The tail cover of a driverless truck ends 228 mm above the floor. We want a skirt below it that carries the side skirts' line round the back.

Take the cover's rear face as datum. The cover is 2 mm sheet, 1,180 wide over its outer faces, runs 240 forward along both sides, and has an outside corner radius of 70. The side skirts end 4 mm ahead of it; they lean in by 35 between heights 228 and 98.

Inside, the chassis plates slope away, from 2 mm ahead of the datum at a height of 248 to 62 ahead at 120. A safety scanner looks out all round under the tail, in a plane 68 above the floor; stay above 85.

The skirt comes off with the cover, rearward. It carries nothing but has to survive a boot. 40 a year.

The side skirts set the section: in by 35 between 228 and 98, about 15 degrees off vertical. Keeping that all round makes the lines meet at both sides, and the lower edge at 98 stays 30 mm over the scanner's plane.

It is a strip of 2 mm DC01, about 134 deep on the slant, laser-cut, rolled at the corners and welded to the cover's lower edge. The same thickness as the cover makes that seam easy, and the soft sheet rolls well. Welded on, it stiffens the cover's open edge and comes away with it.

The corners need care. On leaning faces a radius of 70 would start too late to match the cover's own. I make it 73 across the slanting hip, which puts the start of the bend about 70 from the corner at the seam. The skirt's inside comes closest to the chassis at the seam, where some 9 mm are left; at a height of 120 it is some 30 mm clear.

The model, in build123d:

```python
"""Tail skirt. x runs rearward from the truck's front axle, so the cover's rear face, the brief's datum, lies at x = 2010; z is the height above the floor."""

from build123d import *

Z = Vector(0, 0, 1)
HALF = 590
SHEET = 2
SEAM = 2
SKIRT_Z = 98
KNUCKLE_Z = 228
SKIRT_IN = 35
SEAMS = (140, 1012, 1768)
TAIL_X = 2010
TAIL_R = 70


def inset(line, by):
    """The open line, moved to its left."""
    points = [Vector(*p[:2]) for p in line]
    lefts = [Z.cross((b - a).normalized()) for a, b in zip(points, points[1:])]
    pairs = zip([lefts[0], *lefts], [*lefts, lefts[-1]])
    return [tuple(p + (m + n) * (by / (1 + m.dot(n))))[:2] for p, (m, n) in zip(points, pairs)]


def bevel(line, z0, z1, draw_in, radius):
    """A strip of sheet that leans in from the line at z0 to z1, with rounded hips."""
    rim, edge = ([(*p, z) for p in points] for z, points in ((z0, line), (z1, inset(line, draw_in))))
    walls = [(rim[k - 1], rim[k], edge[k], edge[k - 1]) for k in range(len(line))]
    skin, mouth = Solid(Shell([Face(Wire.make_polygon(corners)) for corners in (rim, edge, *walls)])), line[0][0]
    inside = lambda shape: abs(shape.center().X - mouth) > 1 and min(z0, z1) + 1 < shape.center().Z < max(z0, z1) - 1
    skin = skin.fillet(radius, skin.edges().filter_by(inside))
    add(Solid.thicken(Shell(skin.faces().filter_by(inside)), -SHEET))


TAIL = [(SEAMS[2] + SEAM, -HALF), (TAIL_X, -HALF), (TAIL_X, HALF), (SEAMS[2] + SEAM, HALF)]

with BuildPart() as part:
    bevel(TAIL, KNUCKLE_Z - 0.55, SKIRT_Z, SKIRT_IN, TAIL_R + 3)

result = part.part
```
